A nylon roller that runs on heating pipes is held to a robot's wheel by eight M6 cap screws on an 80 mm circle, and this part keeps the nylon from coming off. About the wheel's axis, the screws pass through steel sleeves, 10 mm outside, that stand flush with the roller's flat web in 10.5 mm holes and take the clamping force; the web lies in a recess 104 mm across, and a fixed bearing housing of 64 mm diameter ends just in front of it. When the roller's flange leans on a pipe, it pulls the nylon off the wheel with up to 600 N. It is wet there, and we need 120 pieces a year.

An M6 cap head is 10 mm across and the nylon's holes are 10.5 mm, so the screws alone would hold the sleeves and let the roller slide off over them. A flat ring under all eight heads closes those holes. It is clamped hard against the sleeves and only lies on the nylon, which would creep under full screw force.

The outside is 98 mm, 3 mm clear of the recess all round. The bore is 66 mm, which passes the fixed housing with 1 mm all round while the ring turns. Eight 6.6 mm holes lie on the 80 mm circle.

The 600 N acts at the roller's rim, so the nearest screw takes about 400 N of it; 3 mm of sheet is ample. I choose 304 because the place is wet and turning metal would soon lose a coating. The ring is laser-cut in one pass, tumbled to take off the burr, and passivated.

The part in FreeCAD (millimetres):

```python
"""Clamp ring."""

import FreeCAD as App
import Part
from FreeCAD import Vector
from math import cos, radians, sin

CLEAR = {3: 3.4, 4: 4.5, 5: 5.5, 6: 6.6, 8: 9, 10: 11}
HUB_PCD = 80
HUB_SCREWS = 8
RING_D = 98
RING_BORE = 66
RING_T = 3


def circle_of(pcd, count, first=0):
    return [(pcd / 2 * cos(radians(first + 360 * k / count)), pcd / 2 * sin(radians(first + 360 * k / count))) for k in range(count)]


def holes(d, places):
    """Holes through all, one at each place."""
    return [Part.makeCylinder(d / 2, RING_T + 2, Vector(x, y, -1)) for x, y in places]


HUB_SCREW_CIRCLE = circle_of(HUB_PCD, HUB_SCREWS, 180 / HUB_SCREWS)

clamp = Part.makeCylinder(RING_D / 2, RING_T)
clamp = clamp.cut(holes(RING_BORE, [(0, 0)]) + holes(CLEAR[6], HUB_SCREW_CIRCLE))

result = clamp
Part.show(result)
```
